- Gives the removable lid of a machine hood something to be screwed to along each side. The side is a 1.9 mm steel sheet with a bare upper edge.
- Datum: front face of the rear corner post, measured forward; heights from the lid's underside.
- The side sheet's inner face is flat, and its top edge is level with the lid's underside.
- Lid: 1.9 mm steel, about 20 kg (1.37 m² × 1.9 mm × 7,850 kg/m³). Its M5 screws stand 12.7 inside the sheet, at 36.5, 526.5 and 1,016.5, and reach 7.5 below the lid's underside.
- On the right, nuts for a signal tower occupy the sheet from 1,083 forward.
- The lid comes off for service of the head drives.
- Both sides should take the same piece: 80 a year.

A 1.9 mm edge cannot hold an M5 screw, so a bar is welded inside the sheet, level with its top. I choose S235 flat bar of 25.4 × 12.7 mm. It only has to be sawn to length, drilled and tapped, and it is painted with the frame.

Laid flat, the bar's 25.4 mm width puts its centreline 12.7 mm from the sheet, exactly under the lid's screws. The 12.7 mm height takes all 7.5 mm of each screw, 1.5 diameters, with room below. The bar also stiffens the long free edge of the side.

The rail is 1,046.5 mm long. It starts at the rear post and runs 30 mm past the foremost screw, which leaves 37 mm to the signal tower's nuts.

The three threads lie on the centreline and go right through, so one piece fits left and right.

The model, in FreeCAD:

```python
"""Eaves rail. The origin is on the centreline of its top face at the front end; y runs back, and meets the rear post's front face at 1,046.5."""

import FreeCAD as App
import Part
from FreeCAD import Vector

HALF = 490
BACK = 930
SKIN = 1.9
INNER = HALF - SKIN
TUBE = 76.2
SILL = 25.4
FRAME_BACK = BACK - SKIN - SILL
WEB_BACK = FRAME_BACK - TUBE
EAVES_FRONT = -220
EAVES_RAIL_T = 12.7
LID_SCREWS = [(x, y) for x in (-INNER + SILL / 2, INNER - SILL / 2) for y in (-190, 300, 790)]
RAIL_LID_SCREWS = [(0, y - EAVES_FRONT) for x, y in LID_SCREWS if x > 0]

rail = Part.makeBox(SILL, WEB_BACK - EAVES_FRONT, EAVES_RAIL_T, Vector(-SILL / 2, 0, -EAVES_RAIL_T))
holes = [Part.makeCylinder(5 / 2, EAVES_RAIL_T, Vector(x, y, -EAVES_RAIL_T)) for x, y in RAIL_LID_SCREWS]
rail = rail.cut(holes)

result = rail
Part.show(result)
```
